Design the crank that turns the left shank of a powered walking exoskeleton. Datum: knee pivot, x forward, y outward, z up the shank (mm).

- A 20 mm shaft is pressed in along y. Its 24 mm collar fills y=10 to 12.5; bearing rings sit at y=±12.5.
- Two rods, inner faces at y=±12.7, drive a pin at (x,z) = (32.9,30.7), which runs in a 14×15 mm needle cup.
- With the knee straight, the crank's rear flank rests on a 10 mm stop pin in the housing, at (x,z) = (19.8,40.3).
- The shank's flange, 49 wide and 50 high, lies against the inboard side, centred on z=−84. It has M6 threads at x=±18.5, z=−68 and −100, and 5 mm dowels at x=±18.5, z=−84 that reach 10 mm into this part.
- The housing in front has a round inner wall of radius 57, which ends 131° round from straight up, seen with the knee straight. Through 120° of bending, no finger may get in between.
- A 1 mm plastic cover, from radius 27 to 55.5, is glued to this part's inboard face from below the pin round to the tail.
- Loads: 4.0 kN from the rods, 100 N m at the joint.
- Required: 80 a year, as light as possible.

Strength for little weight, and no tooling, point to milled 7075. The body is 23 mm thick, which leaves 1.2 mm to each rod.

From the pin round to the front of the shank I fill the crank out to a disc of radius 56. It turns 1 mm inside the housing's wall, so the opening stays closed as the knee bends. A thin lip runs on for 28° past the pin and covers the gap that follows it. It is 4.5 mm thick, and passes the stop pin with 1.6 mm to spare. With the knee fully bent, just under 8 mm stays open between the lip and the end of the housing's wall, too little for a finger.

The tail matches the 49 mm flange and ends level with it at z=−109. Dowels 37 mm apart take 100 N m with 2.7 kN each, or 54 MPa on 10 mm of hole; the four M6 screws then only clamp.

A shoulder on the inboard side reaches the bearing ring, and a recess outboard takes the shaft's collar.

The disc and tail need little metal, so 19 mm deep pockets from the wearer's side leave a 4 mm outer wall. Left open, the disc's pocket would trap a finger under the housing's edge as the knee straightens, so the glued cover must be on before the leg is run; the flange closes the lower end of the tail's.

The model, in FreeCAD:

```python
"""Knee crank L."""

import math
import FreeCAD as App
import Part
from FreeCAD import Vector

KNEE_START = 38
KNEE_TILT = 9  # the knee drive leans forward of the thigh
BOSS_FACE = 12.5
PIVOT_D = 20
CRANK_R, CRANK_HALF, CRANK_EYE, CRANK_HUB, CRANK_POCKET = 45, 11.5, 11, 18, 19
TIGHT, SLIP = 0.03, 0.03  # reamers for press fits are so much under size, and those for the free ends of paired dowels so much over
SHAFT_SEAT = PIVOT_D - TIGHT
NEEDLE_SEAT = 14 - TIGHT
SHAFT_COLLAR = 2.5
NEEDLE_W = 15
FLANGE_Z = -84
FLANGE_H = 50
FLANGE_W = 49
FLANGE_BOLTS = (37, 32)
GUARD_LIP = 28
GUARD_LIP_T = 4.5
GUARD_R = 56
CLEAR = {2.5: 2.9, 3: 3.4, 4: 4.5, 5: 5.5, 6: 6.6, 8: 9}
KNEE_PIN = KNEE_START + KNEE_TILT
ORIGIN = Vector(0, 0, 0)


def polar(radius, angle):
    """A point of the side view, turned from +z toward +x."""
    a = math.radians(angle)
    return Vector(radius * math.sin(a), 0, radius * math.cos(a))


def arc(centre, radius, start, end):
    """Start, middle and end of an arc between two angles from +z toward +x."""
    return tuple(centre + polar(radius, angle) for angle in (start, (start + end) / 2, end))


def grid(width, height):
    return [(u * width / 2, v * height / 2) for u in (-1, 1) for v in (-1, 1)]


def corner(before, point, after, radius):
    """Start, middle and end of the arc that rounds a corner."""
    a, b = (before - point).normalize(), (after - point).normalize()
    half = math.acos(a.dot(b)) / 2
    reach = radius / math.tan(half)
    return point + a * reach, point + (a + b).normalize() * (radius / math.sin(half) - radius), point + b * reach


def outline(arcs):
    """A face from arcs, with straight lines between them."""
    edges = []
    for this, following in zip(arcs, arcs[1:] + arcs[:1]):
        edges.append(Part.Arc(*this).toShape())
        if (following[0] - this[2]).Length > 1e-6:
            edges.append(Part.makeLine(this[2], following[0]))
    return Part.Face(Part.Wire(edges))


def drilled(body, y, points, d, depth, lead=0.0):
    """Holes from a side face toward the middle plane, with a 45 degree lead-in."""
    inward = Vector(0, -math.copysign(1, y), 0)
    for x, z in points:
        mouth = Vector(x, y, z)
        body = body.cut(Part.makeCylinder(d / 2, depth, mouth, inward))
        if lead:
            body = body.cut(Part.makeCone(d / 2 + lead, d / 2, lead, mouth, inward))
    return body


def crank_bores(body, pin):
    """The inner ring's shoulder, the seat of the shaft and its collar, and the shouldered one of the HK1015 needle bearing."""
    body = body.fuse(Part.makeCylinder(12.5, BOSS_FACE, ORIGIN, Vector(0, -1, 0))).removeSplitter()
    body = drilled(body, CRANK_HALF, [(0, 0)], 26, CRANK_HALF - BOSS_FACE + SHAFT_COLLAR)
    body = drilled(body, BOSS_FACE - SHAFT_COLLAR, [(0, 0)], SHAFT_SEAT, 2 * BOSS_FACE, 0.5)
    body = drilled(body, -CRANK_HALF, [pin], NEEDLE_SEAT, CRANK_HALF + NEEDLE_W / 2, 0.5)
    return drilled(body, -CRANK_HALF, [pin], 11, 2 * CRANK_HALF)


def make_knee_crank_l():
    """Crank, round finger guard, and the tail that carries the shank."""
    pin = polar(CRANK_R, KNEE_PIN)
    inner_r = GUARD_R - GUARD_LIP_T
    lip_end = KNEE_PIN - GUARD_LIP

    # directions from the pivot to the centres of the inside fillets
    hub_r, lip_r = 8, 4.2
    at_hub = KNEE_PIN - math.degrees(math.asin((CRANK_EYE + hub_r) / (CRANK_HUB + hub_r)))
    at_lip = KNEE_PIN - math.degrees(math.asin((CRANK_EYE + lip_r) / (inner_r - lip_r)))
    at_tail = 180 - math.degrees(math.asin((FLANGE_W / 2 + hub_r) / (GUARD_R + hub_r)))

    foot = FLANGE_Z - FLANGE_H / 2
    spots = [Vector(x, 0, z) for x, z in [
        (FLANGE_W / 2, -45), (FLANGE_W / 2, foot), (-FLANGE_W / 2, foot),
        (-FLANGE_W / 2, -45), (-CRANK_HUB, -25), (-CRANK_HUB, 0)]]
    tail = [corner(*spots[k:k + 3], radius) for k, radius in enumerate((6, 6, 20, 40))]

    side = outline([
        arc(ORIGIN, CRANK_HUB, -90, at_hub),
        arc(polar(CRANK_HUB + hub_r, at_hub), hub_r, at_hub + 180, KNEE_PIN + 90),
        arc(polar(inner_r - lip_r, at_lip), lip_r, KNEE_PIN + 90, at_lip),
        arc(ORIGIN, inner_r, at_lip, lip_end),
        arc(ORIGIN, GUARD_R, lip_end, at_tail),
        arc(polar(GUARD_R + hub_r, at_tail), hub_r, at_tail + 180, 270),
        *tail,
    ])
    side.translate(Vector(0, -CRANK_HALF, 0))
    crank = side.extrude(Vector(0, 2 * CRANK_HALF, 0))

    # pockets toward the wearer
    slot = outline([
        arc(ORIGIN, 36 + 16, 84, 120),
        arc(polar(36, 120), 16, 120, 300),
        arc(ORIGIN, 36 - 16, 120, 84),
        arc(polar(36, 84), 16, -96, 84),
    ])
    slot.translate(Vector(0, -CRANK_HALF, 0))
    crank = crank.cut(slot.extrude(Vector(0, CRANK_POCKET, 0)))
    pocket = Part.makeBox(24, CRANK_POCKET, -17 - (foot + 3), Vector(-12, -CRANK_HALF, foot + 3))
    pocket = pocket.makeFillet(6.5, [e for e in pocket.Edges if abs(e.Length - CRANK_POCKET) < 1e-3])
    crank = crank.cut(pocket)

    crank = crank_bores(crank, (pin.x, pin.z))
    crank = drilled(crank, CRANK_HALF, [(x, FLANGE_Z + z) for x, z in grid(*FLANGE_BOLTS)], CLEAR[6], 2 * CRANK_HALF)
    crank = drilled(crank, CRANK_HALF, [(s * FLANGE_BOLTS[0] / 2, FLANGE_Z) for s in (-1, 1)], 5 + SLIP, 2 * CRANK_HALF)
    return crank.removeSplitter()


result = make_knee_crank_l()
Part.show(result)
```
